The upright shaft of a pneumatic rotary table is driven by two opposed racks and carries the table. Z is measured from the housing's mounting face.

- Racks: module 1, 20°, one each side at Z 16, about 10 wide. Their reference lines are 8.5 from the shaft's axis; 1 mm of travel must turn it 7.16°.
- Housing: 22 across up to Z 26, then 36 up to Z 29.2.
- Lower bearing, 12 bore, Z 2.5 to 7.5: guides only, and the shaft must slide in it.
- Upper bearing, 25 bore, Z 29.2 to 38.2: its inner ring, 30.2 outside, is clamped between shaft and table.
- Table: its spigot ends at Z 35.2. Six M4 screws on an 18 circle, the first at 30°, reach down to Z 28. A 3 mm pin stands at radius 9.5, at 60°, and times the table to the racks: both angles run anticlockwise, seen from above, from the middle of a tooth space.
- Wires need an 8 mm hole through the centre.
- 254 N from each rack, in opposite directions while turning and in the same direction against an end stop; 3.66 N m; 4 N m of tilt.
- 12,000 a year.

The travel ratio sets a pitch radius of 8, hence 16 teeth. Racks standing at 8.5 ask for a profile shift of 0.5, which also avoids undercut. The teeth run from Z 8.5 to 23 and cover the racks' full width.

A 30 mm collar backs the upper bearing's inner ring. It stands only 3.5 above the teeth, where a hob would cut into it, so the teeth are shaped. The neck between is 13.8, below the tooth roots, and gives the cutter its run-out.

The foot is 0.02 under its bearing's bore, and its shoulder stops 0.3 short, so it slides. The head is a light press in the upper ring and ends at Z 35, 0.2 below the table's spigot. The screws therefore clamp the ring. Their threads run right through the collar.

With a 9 mm hole, the neck sees about 9 MPa in torsion. The steel is 42CrMo4 for its hardened teeth; both journals are ground, with undercuts for the wheel.

The part in build123d (millimetres):

```python
"""Pinion."""

import math
from build123d import *

lead_in = 0.3  # chamfer on bores, spigots and threads
drill_angle = 140
lower_bearing, lower_bearing_z = (12, 21, 5, 14.9, 18.6), 2.5  # 6801
upper_bearing, upper_bearing_z = (25, 42, 9, 30.2, 37), 29.2  # 6905
head_press = 0.01
foot_play, foot_float = 0.02, 0.3  # f6 foot journal, and its shoulder's distance from the ring
module, pinion_teeth, pressure_angle, shift, backlash = 1, 16, 20, 0.5, 0.05
pitch_r = module * pinion_teeth / 2
tip_r, root_r = pitch_r + module * (1 + shift), pitch_r + module * (shift - 1.25)
hollow_d = 9  # for the tool's wires and tubes
neck_d, teeth_z0, teeth_z1 = 13.8, 8.5, 23  # the neck is the gear shaper's run-out
collar_d, collar_z, head_z = 30, 26.5, 35
undercut_w, undercut_depth = 0.9, 0.25  # run-outs for the grinding wheel
table_screw_d = 4
table_screw_r = 9
table_screws = 6
table_screw_angle = 30
pin_d = 3
pin_r = 9.5
pin_angle = 60
pin_press = 0.02
pin_hole_depth = 3.5
foot_d, head_d = lower_bearing[0] - foot_play, upper_bearing[0] + head_press
foot_shoulder_z = lower_bearing_z + lower_bearing[2] + foot_float


def polar(radius, angle):
    return radius * math.cos(math.radians(angle)), radius * math.sin(math.radians(angle))


def drill_point(d, angle=drill_angle):
    return d / 2 / math.tan(math.radians(angle / 2))


def turned(outline):
    """The solid of an outline of (radius, z) about the z axis."""
    with BuildPart() as solid:
        with BuildSketch(Plane.XZ):
            Polygon(*outline, align=None)
        revolve(axis=Axis.Z)
    return solid.part


def blind_hole(d, depth, angle=drill_angle):
    """A drilled hole, from z = 0 down."""
    return turned([(0, 0), (d / 2, 0), (d / 2, -depth), (0, -depth - drill_point(d, angle))])


def pinion_gap():
    """One tooth space, centred on +x."""
    alpha = math.radians(pressure_angle)
    base_r = pitch_r * math.cos(alpha)
    involute = lambda a: math.tan(a) - a
    half_gap = (module * (math.pi / 2 - 2 * shift * math.tan(alpha)) + backlash) / (2 * pitch_r)
    radii = [base_r + (tip_r + 0.1 - base_r) * k / 6 for k in range(1, 7)]
    flank = [polar(r, math.degrees(half_gap - involute(alpha) + involute(math.acos(base_r / r)))) for r in radii]
    foot = (root_r, module / 4)
    with BuildSketch() as gap:
        with BuildLine():
            Polyline((root_r, 0), foot, flank[0])
            Spline(*flank)
            Polyline(flank[-1], (tip_r + module, flank[-1][1]), (tip_r + module, 0))
            mirror(about=Plane.XZ)
        make_face()
    return gap.sketch


def pinion_outline(stock=0.0):
    """stock is left on both journals for grinding."""
    bore, neck, collar = hollow_d / 2, neck_d / 2, collar_d / 2
    foot, head = foot_d / 2 + stock, head_d / 2 + stock
    z0, z1, c = lower_bearing_z, foot_shoulder_z, lead_in
    return [(bore + c, z0), (foot - c, z0), (foot, z0 + c), (foot, z1), (neck, z1), (neck, teeth_z0), (tip_r - 2 * c, teeth_z0), (tip_r, teeth_z0 + 2 * c),
            (tip_r, teeth_z1), (neck, teeth_z1), (neck, collar_z), (collar - c, collar_z), (collar, collar_z + c), (collar, upper_bearing_z), (head, upper_bearing_z),
            (head, head_z - 2 * c), (head - 2 * c, head_z), (bore + c, head_z), (bore, head_z - c), (bore, z0 + c)]


undercuts = [(lower_bearing[0] - 2 * undercut_depth, foot_shoulder_z - undercut_w), (upper_bearing[0] - 2 * undercut_depth, upper_bearing_z)]

with BuildPart() as pinion:
    add(turned(pinion_outline()))
    for d, z in undercuts:
        with BuildSketch(Plane.XY.offset(z)):
            Circle(collar_d / 2)
            Circle(d / 2, mode=Mode.SUBTRACT)
        extrude(amount=undercut_w, mode=Mode.SUBTRACT)
    with BuildSketch(Plane.XY.offset(teeth_z0)):
        with PolarLocations(0, pinion_teeth):
            add(pinion_gap())
    extrude(amount=teeth_z1 - teeth_z0, mode=Mode.SUBTRACT)
    with Locations((0, 0, head_z)):
        with PolarLocations(table_screw_r, table_screws, table_screw_angle):
            r = table_screw_d / 2
            add(turned([(0, 0), (r + lead_in, 0), (r, -lead_in), (r, collar_z - head_z), (0, collar_z - head_z)]), mode=Mode.SUBTRACT)
        with Locations(polar(pin_r, pin_angle)):
            add(blind_hole(pin_d - pin_press, pin_hole_depth), mode=Mode.SUBTRACT)

result = pinion.part
```
